An 800 mm module of a camera track has two running rails and, below them, a third chord that stiffens it; this part is that chord. Measured from its middle, three clamps with 30 mm round seats, each 36 mm wide, grip it at -355, 0 and +355 mm. At each clamp an M6 screw from above enters a blind rivet nut that needs a 9 mm hole and has a 10.4 mm countersunk head. A plug made to suit the part closes each end, and its 1 mm flange counts toward the 800 mm. The rolling camera bends the chord by up to 19 Nm. Two people carry the track, so mass matters. It works in dry, dusty places, and 60 are needed a year.

The clamps fix the outside at 30 mm, so the wall is the main choice. A drawn 6061-T6 tube with a 1.5 mm wall weighs 0.29 kg, where a solid bar would weigh 1.5 kg. At a nut hole, the weakest section, 19 Nm gives about 28 MPa, far below the alloy's yield.

The tube is sawn and its ends are ground square, because the plugs' flanges bear on them. It is 798 mm long, which leaves 1 mm for each flange. Three 9 mm holes go through the upper wall only. A jig keeps them in one line, so that all three screws meet their nuts. Each hole is countersunk to 10.4 mm, so the nut's head lies flush along the top of the tube. Across the tube the flat head still stands 0.9 mm proud at its sides, and the round seat wouldn't close over it. Once set, each head must therefore be filed down to the tube's 30 mm round; the nut's bulge behind the wall takes the screw's pull. The tube is anodised before the nuts go in, because the bath would attack their steel.

The model, in FreeCAD:

```python
"""Short spine. The origin is its middle; x runs along it and y points up, toward the screws."""

import FreeCAD as App
import Part
from FreeCAD import Vector

FRONT = Vector(0, -1, 0)
SHORT_MODULE = 800
TUBE_D = 30
TUBE_WALL = 1.5
PLUG_FLANGE = 1
TUBE_NUT_D = 9
TUBE_NUT_HEAD = 10.4
BRACKET_INSET = 45
CLEAR = 1  # how far the cutters reach out of the tube


def nut_hole(x):
    """The cutter of a countersunk nut hole in the top of the tube, its seam where the sink is deepest."""
    sink = (TUBE_NUT_HEAD - TUBE_NUT_D) / 2
    head = Part.makeCone(TUBE_NUT_HEAD / 2 + CLEAR, TUBE_NUT_D / 2, sink + CLEAR,
                         Vector(x, TUBE_D / 2 + CLEAR, 0), FRONT)
    shank = Part.makeCylinder(TUBE_NUT_D / 2, 2 * TUBE_WALL - sink,
                              Vector(x, TUBE_D / 2 - sink, 0), FRONT)
    return head.fuse(shank).rotated(Vector(x, 0, 0), FRONT, 90)


def bracket_places(length):
    return [k * (length / 2 - BRACKET_INSET) for k in (-1, 0, 1)]


length = SHORT_MODULE

tube_length = length - 2 * PLUG_FLANGE
start = Vector(-tube_length / 2, 0, 0)
along = Vector(1, 0, 0)
tube = Part.makeCylinder(TUBE_D / 2, tube_length, start, along)
tube = tube.cut(Part.makeCylinder(TUBE_D / 2 - TUBE_WALL, tube_length, start, along))
for x in bracket_places(length):
    tube = tube.cut(nut_hole(x))

result = tube
Part.show(result)
```
